A 2.1 kg laptop rides open on a flat tray on a small outdoor test cart, and two of these, one at each side near its front edge, hold it down; in a 3 g jolt its back levers up on them with about 270 N each. The laptop's edge is 28 mm high there; an M5 thread lies under a hole in the tray, 13 mm outside the laptop's side, and the tray reaches 10 mm further out. The lid must still shut over it, so no more than 6 mm may stand above the laptop's edge, and twenty are needed a year.

The screw stands beside the laptop, so the piece works as a strap clamp: a lip on the laptop, a heel on the tray and the screw between them. The foot is relieved by 1 mm except for a 3 mm heel at its outer edge. Tightening therefore presses on lip and heel, not on the whole foot.

The body is 20 mm wide and stays 3 mm off the laptop's side. The lip reaches 11 mm from it and so covers 8 mm of the edge. It is 4 mm thick, within the 6 allowed under the lid. With 270 N at its tip, the 18 mm long lip sees 270 × 11 / 48 = 62 MPa.

The whole profile lies in one plane, so it is milled round its outline from 6061 and drilled once, 5.5 mm. A square step from relief to heel would need a sharp inner corner, where a 5 mm cutter on that path leaves a radius of 2.5 mm. The relief therefore comes down to the heel on a ramp 2 mm long, which begins with that radius, the same as under the lip. The ramp stays clear of the tray, and the heel keeps its 3 mm.

CAD program (CadQuery, mm):

```python
"""Laptop clamp. A strap clamp: its heel stands on the tray and its lip on the laptop's edge."""

import cadquery as cq

CLEAR = {3: 3.4, 4: 4.5, 5: 5.5, 6: 6.6, 8: 9, 10: 11, 12: 13.5}  # ISO 273, medium
TUBE = 25
FRAME_Y = 178
RAIL_Y = FRAME_Y - TUBE / 2
LAPTOP_W = 305
LAPTOP_FRONT = 28
CLAMP_L, CLAMP_W, CLAMP_LIP, CLAMP_REACH = 18, 20, 4, 11
CLAMP_HEEL, CLAMP_GAP = 3, 1  # the gap under its foot lets it squeeze
CLAMP_RAMP = 2  # from the gap down to the heel, so that a 5 mm cutter can follow the outline

CLAMP_IN = RAIL_Y - LAPTOP_W / 2 - 3  # from its screw to the face beside the laptop
CLAMP_TOP = LAPTOP_FRONT + CLAMP_LIP

heel = CLAMP_W - CLAMP_IN
ramp = heel - CLAMP_HEEL - CLAMP_RAMP
inner_corners = (cq.selectors.NearestToPointSelector((0, -CLAMP_IN, LAPTOP_FRONT))
                 + cq.selectors.NearestToPointSelector((0, ramp, CLAMP_GAP)))

clamp = (
    cq.Workplane("YZ")
    .polyline([
        (heel, 0),
        (heel, CLAMP_TOP),
        (-CLAMP_IN - CLAMP_REACH, CLAMP_TOP),
        (-CLAMP_IN - CLAMP_REACH, LAPTOP_FRONT),
        (-CLAMP_IN, LAPTOP_FRONT),
        (-CLAMP_IN, CLAMP_GAP),
        (ramp, CLAMP_GAP),
        (heel - CLAMP_HEEL, 0),
    ])
    .close()
    .extrude(CLAMP_L / 2, both=True)
    .edges("|X and >Z").fillet(2)
    .edges(inner_corners).fillet(2.5)
    .faces(">Z").workplane(origin=(0, 0, CLAMP_TOP))
    .hole(CLEAR[5])
)

result = clamp
```
